Mud and gravel come off the drive wheels of our nursery robot and land on its deck and electronics. Each wheel needs a cover over its upper part, the same piece left and right, so 120 a year.

Measure from the wheel's axis and from the outer face of the chassis side plate. The tyre is 256 mm in diameter and lies 38 to 116 mm outboard. Two spacers, 15 mm long, stand on the side plate for M5 screws, 64 mm ahead of and behind the axis and 42 mm above it. A frame clamp hangs 162 mm above the axis, so stay below 160.

The wheel must come off sideways with the cover in place. Stones should find at least 15 mm of room round the tyre. The only loads are spray, stones and a passing boot. Sun, rain, 0 to 43 °C.

The cover is a light shell with a back wall and a curved roof, open outward so that the wheel slides out past it. ABS sheet of 5 mm, vacuum-formed, takes knocks and needs only a simple tool. Plain ABS turns brittle in the sun, so the sheet is black and has a co-extruded ASA cap, which goes outside.

The program draws an even wall of 3 mm, but forming stretches the sheet from about 745 to 1570 cm². From 5 mm, about 2.4 mm remains on average; from 3 mm it would be only 1.4. Where the back wall keeps its full 5 mm, the tyre's side still has 18 mm of room, but the roof and its corner would get only about 1.1: the flat of the back wall is 515 cm², and 5 × (745 − 515) / (1570 − 515) = 1.1. So the hot sheet is first blown into a bubble, which spreads the stretch, and only then drawn onto the tool. The roof's thickness is to be measured on the first pull.

The form is a whole drum, trimmed into two fenders, so 120 pieces take 60 pulls. It widens outward with 3° of draft, from the tool's need to release, to a 154 mm outer radius at the open edge. That is 6 mm under the limit. Over the middle of the tyre about 21 mm of air remains, and about 20 between the tyre's side and the back wall.

The roof is 100 mm wide and ends 1 mm short of the tyre's outer face. A 22 mm outer radius joins it to the back wall, so the sheet isn't drawn thin there. The trim line lies 34 mm above the axis, which leaves 8 mm below the centres of the two 5.5 mm holes.

The part in CadQuery (millimetres):

```python
"""Fender. Z is the wheel's axis and points outboard; z = 0 is the back wall's outer face, 15 mm off the side plate. Up is -X.
AXLE_Z, FENDER_Z and the second numbers in FENDER_FIX are heights above the floor."""

import math
import cadquery as cq

TYRE_D = 256
AXLE_Z = TYRE_D / 2
FENDER_R = 154
FENDER_W = 100
FENDER_Z = 162
FENDER_T = 3
FENDER_FIX = [(-64, 170), (64, 170)]
CLEAR = {3: 3.4, 4: 4.5, 5: 5.5, 6: 6.6, 8: 9}


def fender_form(wall, depth=FENDER_W):
    """The fender's outer face less a wall, as a whole drum about Z that opens toward +Z with 3 degrees of draft."""
    across = lambda z: 2 * (FENDER_R - wall + (z - FENDER_W) * math.tan(math.radians(3)))
    return (
        cq.Workplane("XZ")
        .polyline([(0, wall), (across(wall) / 2, wall), (across(depth) / 2, depth), (0, depth)])
        .close()
        .revolve(360, (0, 0, 0), (0, 1, 0))
        .faces("<Z")
        .edges()
        .fillet(22 - wall)
    )


outer, inner = fender_form(0), fender_form(FENDER_T)

below = (
    cq.Workplane("XY")
    .box(2 * FENDER_R, 3 * FENDER_R, FENDER_W, centered=(False, True, False))
    .translate((AXLE_Z - FENDER_Z, 0, 0))
)

holes = (
    cq.Workplane("XY")
    .pushPoints([(AXLE_Z - z, y) for y, z in FENDER_FIX])
    .circle(CLEAR[5] / 2)
    .extrude(FENDER_T)
)

result = outer.cut(inner).cut(below).cut(holes)
```
